For a desktop robot's forearm, made as two plates 35 mm apart inside, we need the plate that has no drive connection of its own.
- Datum: elbow axis; the wrist axis is at x = -252; y is up.
- Both axes have flanged bearings, 8 x 16 x 5 mm with a 1.1 mm flange, fitted from the inner face.
- M3 pillars, 5 mm across flats, tie it to the other plate. A levelling rod moves between the plates and sweeps from y = 24 to 59.
- The inner face is 17.5 mm from the arm's middle plane; an upper arm plate starts at 25, and the flange of its elbow bearing stands 1.1 mm further in.
- Load: up to half of a 16 N m stall, as bending.
- The plate hangs at the end of the arm, so weight counts, and students should see the rod move.
- Indoor use, 300 a year.

I take 4.76 mm 6061-T6: the bearing's body is 3.9 mm deep, so it sits fully in the plate, and 2.7 mm stays free to the upper arm's plate, 1.6 mm to its bearing's flange. The outline is laser-cut and both seats are bored in one set-up, which fixes the 252 mm between axes.

The rod's sweep decides the shape. Three pillars stand above it at y = 65.5 and three below it, between 10.5 and 18. The plate is therefore a deep beam above the line from elbow to wrist, with a round end of 24 mm radius at the wrist and a hollow underside between the joints.

Two slots of 81 x 26 mm save weight and show the rod. They leave a 14 mm strip on top and about 15 below. Half the stall, 8 N m, over the 40 mm between the strips is 200 N in each, about 3 MPa before local bending. The web between the slots is 19 mm wide and stands between the two middle pillars.

The slots also let a finger in to the rod, which runs past both their long edges. At a stall, 16 N m on the rod's 54 mm levers squeezes it with about 300 N or more, so the open arm is not safe among students. Covers on the slots would still leave the frame open above and below: the whole arm needs a guard. I ask the bench's designer for a closed, clear one, through which students still see the rod. From the turntable's axis it is 103 mm to the shoulder, 218 and 252 along the arm and 102 to the front of the can, 675 mm at full stretch, and the arm rises to about 425 mm above the bench. The guard therefore leaves 700 mm free all round that axis, and 500 mm of height.

I ask the control box's designer to put the door's switch in the stop button's loop, so that the arm's three motors can't run with the door open. A stop leaves the claw's servo its 24 V, to keep its grip, so a second contact of the switch cuts that supply as the door opens; a can still held may then drop. The switch alone is not enough: the motors have no brakes, and after a stop the elbow sinks at about 8 degrees a second. Its 85 degrees take 11 s, and longer with an empty claw, and the rod moves all the while. So the door also has a lock that stays shut without power and opens only a minute after the stop. The arm doesn't run before guard, switch and lock are in place.

The model, in CadQuery:

```python
"""Near forearm plate. z = 0 is the inner face."""

from math import acos, atan2, cos, degrees, hypot, radians, sin
import cadquery as cq


def polar(radius, angle, centre=(0, 0)):
    return (centre[0] + radius * cos(radians(angle)), centre[1] + radius * sin(radians(angle)))


MID = 4.76
CLEARANCE = {2.5: 2.9, 3: 3.4, 4: 4.5, 5: 5.5}
LEAD_IN = 0.3
RING_FIT = 0.01  # a ball bearing's seat, N7
F688 = (8, 16, 5, 10.6, 18, 1.1)
MAIN_SEAT = F688[1] - RING_FIT
FORE_L = 252
FORE_TOP, FORE_BELLY, FORE_STEP, FORE_END_R, ARCH_R = 69, 14, 58.5, 24, 80
FORE_PILLARS = [(-34, 65.5), (-122, 65.5), (-210.5, 65.5), (-201, 11.5), (-122, 18), (-54, 10.5)]
SLOT_X, SLOT_Y, SLOT_L, SLOT_W = (-72, -172), 42, 81, 26


def belt(*wheels):
    """The outline that runs anticlockwise round circles (x, y, r): r < 0 is a hollow curve, r = 0 a corner."""
    runs = []
    for (ax, ay, ar), (bx, by, br) in zip(wheels, wheels[1:] + wheels[:1]):
        normal = degrees(atan2(by - ay, bx - ax) - acos((ar - br) / hypot(bx - ax, by - ay)))
        runs.append((polar(ar, normal, (ax, ay)), polar(br, normal, (bx, by))))
    outline = cq.Workplane("XY").moveTo(*runs[0][0])
    for (_, end), (onward, _) in zip(runs, runs[1:] + runs[:1]):
        outline = outline.lineTo(*end)
        if end != onward:
            outline = outline.tangentArcPoint(onward, relative=False)
    return outline.close()


def forearm_outline(elbow_end):
    return (
        belt((-FORE_L, 0, FORE_END_R), (-168, FORE_BELLY - ARCH_R, -ARCH_R), (-88, FORE_BELLY - ARCH_R, -ARCH_R), (0, 0, FORE_END_R), elbow_end,
             (5.5, FORE_STEP, 0), (-12.5, FORE_STEP + 6, -6), (-20.5, FORE_TOP - 2, 2), (-214, FORE_TOP - 15, 15))
        .pushPoints([(x, SLOT_Y) for x in SLOT_X])
        .slot2D(SLOT_L, SLOT_W)
    )


plate = forearm_outline((13, 6, 18)).extrude(MID)

# A reamed or bored seat with its lead-in.
plate = (
    plate.faces("<Z").workplane(origin=(0, 0, 0))
    .pushPoints([(0, 0), (-FORE_L, 0)])
    .cskHole(MAIN_SEAT, MAIN_SEAT + 2 * LEAD_IN, 90)
)

plate = (
    plate.faces(">Z").workplane(origin=(0, 0, 0))
    .pushPoints(FORE_PILLARS)
    .hole(CLEARANCE[3])
)

result = plate
```
